Design the short arm that carries one castor at a corner of a 525 kg mobile robot. Twelve a year, for dry indoor use.

Measure from the outer face of the frame's cross member, a 30 × 30 mm bar. The arm butts against that face and runs straight out.

- The cross member has a 9 mm hole on the arm's centre line. An M8 screw comes through it and projects 16 mm.
- The castor swivels about a vertical axis at 103 mm. Two M8 bolts hold it from below, on the arm's centre line at 53.5 and 152.5 mm.
- A 5 mm steel strap lies between the castor and the arm and runs on under the cross member. Three M8 bolts hold it there, and one more holds it to the arm's centre line at 15 mm.
- A 30 mm wide end member butts against the arm's inner side, centred at 155 mm, its top level with the arm's.

In an emergency stop one castor may push up with 1.75 kN, and its wheel can stand as far out as 130 mm.

Taken as a plain cantilever, the arm sees 1.75 kN × 130 mm = 228 N m at the cross member. A 30 × 30 slotted profile in 6063-T6 has a section modulus of about 2.4 cm³, so that is some 95 MPa. The end member relieves it further. The section also matches both neighbours, so all the tops lie level.

At the joint the strap takes the pull: 228 N m over the 32.5 mm from the arm's top edge to the strap's middle is 7 kN. The core screw alone, 15 mm from that edge, would see 15 kN.

The length is 170 mm: the end member's outer face lies at 155 + 15, and the two finish flush.

The bottom slot takes both castor bolts and the strap's bolt on the centre line, and the side slot takes the end member's bracket, so none needs a drilled hole.

The screw from the cross member needs a thread in the end. The profile's 6.8 mm core hole is already the tapping size for M8. I tap it 22 mm deep, so the screw's 16 mm, twice its diameter, never bottoms.

Sawing and one tap are the whole job.

CAD program (FreeCAD, mm):

```python
"""Castor bar: the arm, along z with its middle at the origin. The tapped end, at z = -85, butts against the cross member."""

import FreeCAD as App
import Part
from FreeCAD import Vector

GRID = 30
HALF = GRID / 2
SLOT_MOUTH, SLOT_WIDE, SLOT_LIP, SLOT_SIDE, SLOT_DEEP, SLOT_FLOOR = 8.2, 16.5, 2.1, 5, 9.2, 8
CORE_HOLE, PROFILE_R = 6.8, 2
CAP_T = 3
LENGTH = 840
CROSS_X = 232
SHORT_L = LENGTH / 2 - CAP_T - CROSS_X - HALF
CORE_TAP = 22  # depth of the M8 thread in the core


def slot_points():
    """One slot, across the face and into it."""
    half = [(SLOT_MOUTH / 2, 0), (SLOT_MOUTH / 2, SLOT_LIP), (SLOT_WIDE / 2, SLOT_LIP), (SLOT_WIDE / 2, SLOT_SIDE), (SLOT_FLOOR / 2, SLOT_DEEP)]
    return half + [(-u, deep) for u, deep in reversed(half)]


def profile_bar(length):
    """30 x 30, with a slot in each side and a hole through the core."""
    bottom = -length / 2
    bar = Part.makeBox(GRID, GRID, length, Vector(-HALF, -HALF, bottom))
    bar = bar.makeFillet(PROFILE_R, [e for e in bar.Edges if e.BoundBox.ZLength > length / 2])

    points = [Vector(u, deep - HALF, bottom) for u, deep in slot_points()]
    slot = Part.Face(Part.makePolygon(points + points[:1])).extrude(Vector(0, 0, length))
    slots = [slot.rotated(Vector(0, 0, 0), Vector(0, 0, 1), angle) for angle in (0, 90, 180, 270)]
    core = Part.makeCylinder(CORE_HOLE / 2, length, Vector(0, 0, bottom))
    return bar.cut(slots + [core])


length = SHORT_L

bar = profile_bar(length)
bar = bar.cut(Part.makeCylinder(8 / 2, CORE_TAP, Vector(0, 0, -length / 2)))

result = bar.removeSplitter()
Part.show(result)
```
